This body joins a turbomolecular pump's motor housing to its rotor housing and collects the drag stage's gas at 4 mbar. Sizes in mm, z up from its underside.

- Motor housing, below: pilot 63.97, 5 high, inside a 64 x 2 O-ring. Four M5 screws on 100, from 60°, reach 11 in.
- Drag stator, inside: 86 across from z 7.5, 90.97 from z 23.5, 112.9 from z 29.25. A 91 x 3 O-ring, squeezed to 2.25, lifts it.
- Rotor housing, above: seats at z 35. Spigot 120.97 x 7 with a 118 x 2 O-ring. Four M5 screws on 131, from 45°, reach 10 in. Three 6 mm dowels on 131, from 30°, sit 8 deep and take the torque of a rotor crash.
- Outlet stub, at 180°: seals on a plane 67 from the axis, at z 17.5, with a 20 x 2 O-ring. Its M16 x 1 screw reaches 18 in.

1,500 a year.

The base has to line up three neighbours on one axis and keep air out at every joint. I turn it from 6061-T6, then mill the outlet's flat and drill the holes. Only the outside is painted.

- **Top bore, 121 mm.** The 141 mm outside leaves 10 mm of wall for the M5 threads and dowels. The mouth opens to 122.2 mm, because the spigot's O-ring stands 122 mm across before it is squeezed.
- **Ledge at z 27.** It lies 2.25 mm below the stator's flange, which sets the squeeze of the 3 mm O-ring.
- **Gas room, 91 mm across, floor at z 5.** It leaves 2.5 mm under and beside the drag stator, so gas reaches the outlet from all round.
- **Outlet.** Behind the flat stand 21.5 mm of wall. They take an M16 thread 20 mm deep, and its drill opens into the gas room.
- **Seal recesses.** At 1.5 mm deep they squeeze the 2 mm O-rings by 25%.

The part in CadQuery (millimetres):

```python
"""Base."""

import cadquery as cq
from math import radians, tan


class Thread:
    def __init__(self, d, pitch, core):
        self.d, self.pitch, self.core = d, pitch, core


EDGE, FINE_EDGE = 0.5, 0.3
M5 = Thread(5, 0.8, 4.2)
M16 = Thread(16, 1, 15)
GLAND_H = 1.5
GLAND_OVER = 5.5
PILOT_D = 64
BOLT_PCD = 100
BOLT_START = 60
BOLT_TAP = 13
BASE_D, BASE_H, BASE_FLAT = 141, 35, 67
PLENUM_D = 91
BASE_FLOOR = 5
BASE_LEDGE = 27
SPIGOT_D = 121
SCREW_PCD = 131
SCREW_TAP = 12
DOWEL_L = 16
DOWEL_SEAT = 5.98
KF_SEAL = 20
KF_TAP = 20
DRAG_D = 86

FORELINE = cq.Plane(origin=(-BASE_FLAT, 0, BASE_H / 2), xDir=(0, -1, 0), normal=(-1, 0, 0))


def drilled(d, depth):
    """The room of a blind hole, down from z = 0."""
    tip = d / 2 / tan(radians(59))
    return (
        cq.Workplane("XZ")
        .polyline([(0, 0), (0, -depth - tip), (d / 2, -depth), (d / 2, 0)])
        .close()
        .revolve(360, (0, 0, 0), (0, 1, 0))
    )


def drill_depth(thread, depth):
    return depth + 2.5 * thread.pitch


def tapped(thread, depth):
    """The room of a tapped hole, down from z = 0."""
    return drilled(thread.core, drill_depth(thread, depth)).union(
        cq.Workplane("XY").circle(thread.d / 2).extrude(-depth)
    )


def reamed(d, depth):
    """The room of a blind reamed hole, down from z = 0."""
    return drilled(pilot_drill(d), depth + 1).union(
        cq.Workplane("XY").circle(d / 2).extrude(-depth)
    )


def pilot_drill(d):
    return round(d - 0.2, 1)


def ring(hole, z, pcd, count, start):
    """Copies of a hole on a pitch circle at height z."""
    return (
        cq.Workplane("XY", origin=(0, 0, z))
        .polarArray(pcd / 2, start, 360, count)
        .eachpoint(lambda loc: hole.val().moved(loc), True)
    )


def gland(bore):
    """Diameter of the recess round an O-ring."""
    return bore + GLAND_OVER


base = (
    cq.Workplane("XZ")
    .polyline([
        (gland(PILOT_D) / 2, 0),
        (BASE_D / 2 - 1, 0),
        (BASE_D / 2, 1),
        (BASE_D / 2, BASE_H - EDGE),
        (BASE_D / 2 - EDGE, BASE_H),
        ((SPIGOT_D + 1.2) / 2, BASE_H),
        (SPIGOT_D / 2, BASE_H - 1.5),
        (SPIGOT_D / 2, BASE_LEDGE),
        (PLENUM_D / 2 + EDGE, BASE_LEDGE),
        (PLENUM_D / 2, BASE_LEDGE - EDGE),
        (PLENUM_D / 2, BASE_FLOOR),
        (PILOT_D / 2, BASE_FLOOR),
        (PILOT_D / 2, GLAND_H + FINE_EDGE),
        (PILOT_D / 2 + FINE_EDGE, GLAND_H),
        (gland(PILOT_D) / 2, GLAND_H),
    ])
    .close()
    .revolve(360, (0, 0, 0), (0, 1, 0))
)

base = base.cut(cq.Workplane(FORELINE).rect(BASE_D, 2 * BASE_H).extrude(BASE_D))
base = (
    base.copyWorkplane(cq.Workplane(FORELINE))
    .pushPoints([(0, 0)])
    .cboreHole(M16.d, gland(KF_SEAL), GLAND_H, KF_TAP)
    .pushPoints([(0, 0)])
    .hole(M16.core, BASE_FLAT - DRAG_D / 2)
)

base = base.cut(ring(tapped(M5, SCREW_TAP), BASE_H, SCREW_PCD, 4, 45))
base = base.cut(ring(reamed(DOWEL_SEAT, DOWEL_L / 2), BASE_H, SCREW_PCD, 3, 30))
bolt_hole = tapped(M5, BOLT_TAP).rotate((0, 0, 0), (1, 0, 0), 180)
base = base.cut(ring(bolt_hole, 0, BOLT_PCD, 4, BOLT_START))

result = base
```
